A hub motor drives each of the two wheels of an indoor robot directly. The part wanted here is the turning outer body that joins tyre, magnets and outer bearing. Distances run along the axle from the tyre's middle.

1. Tyre: bore 116.1 mm, 40 wide, bonded on.
2. Magnet ring: steel-backed, 102.09 outside, from 9 inboard to 11 outboard. It must not slip at 10.5 N m, even when the motor is hot.
3. Bearing: 28 outside, 8 wide, from 15 to 23 outboard. Its outer ring turns with this part.
4. Windings, standing still, reach 13.5 outboard.
5. A cover closes the inboard end at 18, with a spigot of 101.96 and six M3 screws on a 109 circle.
6. Nothing may stand more than 30 outboard.
7. The tyre carries about 165 N on an 8 mm sill. Floors may be wet.
8. 600 are needed a year.

Tyre, magnets and bearing must run true to each other, so the part is turned from 6061-T6 bar with all three seats cut in one chucking. It is then anodised.

The magnet seat is 102 mm, which gives 0.09 mm of shrink fit against a shoulder at 11. Aluminium outgrows steel by about 0.0011 mm per kelvin on this diameter, so the grip is gone after some 80 K. A radial M4 hole through the 7 mm wall, under the tyre, takes a set screw that holds the ring then.

The bearing seat is 27.98, a press fit, because the outer ring turns under its load. It is blind, so no seal is needed on the outboard side. The floor lies at 15, clear of the windings by 1.5 mm.

The outside rises as a shallow cone to 26 at the middle, which gives depth for the bearing and keeps the web thinner toward the rim. Six M3 holes sit in the middle of the wall, with 2 mm of metal on each side.

CAD program (OpenSCAD, mm):

```openscad
// Wheel drum.

$fn = 96;
eps = 0.01;

TYRE_W = 40;
DRUM_D = 116;
DRUM_RIM = -18;
DRUM_FLOOR = 15;
DRUM_CROWN = 26;
CROWN_D = 40;
MAGNET_D = 102;
MAGNET_Z = [-9, 11];
RING_SCREW_Z = (MAGNET_Z[0] + MAGNET_Z[1]) / 2;
OUTER_BEARING = [12, 28, 8, 17.1];
DRUM_SEAT = OUTER_BEARING[1] - 0.02;
COVER_SCREW_R = 54.5;
COVER_SCREWS = 6;
THREAD_PITCH = [[3, 0.5], [4, 0.7], [5, 0.8], [6, 1], [8, 1.25], [12, 1.75]];
TAP_DRILL = [[3, 2.5], [4, 3.3], [5, 4.2], [6, 5], [8, 6.8]];

DRUM_OUTSIDE = [
    [CROWN_D / 2, DRUM_CROWN],
    [DRUM_D / 2 - 6, TYRE_W / 2],
    [DRUM_D / 2 - 0.8, TYRE_W / 2],
    [DRUM_D / 2, TYRE_W / 2 - 0.8],
    [DRUM_D / 2, DRUM_RIM]
];
DRUM_INSIDE = [
    [MAGNET_D / 2 + 0.5, DRUM_RIM],
    [MAGNET_D / 2, DRUM_RIM + 0.5],
    [MAGNET_D / 2, MAGNET_Z[1]],
    [MAGNET_D / 2 - 2, MAGNET_Z[1]],
    [MAGNET_D / 2 - 2, DRUM_FLOOR],
    [DRUM_SEAT / 2 + 0.5, DRUM_FLOOR],
    [DRUM_SEAT / 2, DRUM_FLOOR + 0.5],
    [DRUM_SEAT / 2, DRUM_FLOOR + OUTER_BEARING[2]],
    [11, DRUM_FLOOR + OUTER_BEARING[2]],
    [11, DRUM_FLOOR + OUTER_BEARING[2] + 0.8]
];
COVER_TAP = 9;

// A blind tapped hole down from z = 0, with its drilled run-out.
module tapped(d, depth) {
    r = lookup(d, TAP_DRILL) / 2;
    end = -depth - 3 * lookup(d, THREAD_PITCH);
    rotate_extrude()
        polygon([
            [0, eps], [d / 2, eps], [d / 2, -depth], [r, -depth],
            [r, end], [0, end - r / tan(59)]
        ]);
}

module drum() {
    difference() {
        rotate_extrude($fn = 288)
            polygon(concat(
                [[0, DRUM_CROWN]],
                DRUM_OUTSIDE,
                DRUM_INSIDE,
                [[0, DRUM_INSIDE[len(DRUM_INSIDE) - 1][1]]]
            ));

        for (k = [0 : COVER_SCREWS - 1])
            rotate([0, 0, k * 360 / COVER_SCREWS])
                translate([0, -COVER_SCREW_R, DRUM_RIM])
                    rotate([180, 0, 0])
                        tapped(3, COVER_TAP);

        translate([0, 0, RING_SCREW_Z])
            rotate([0, 90, 0])
                cylinder(d = 4, h = DRUM_D);
    }
}

drum();
```
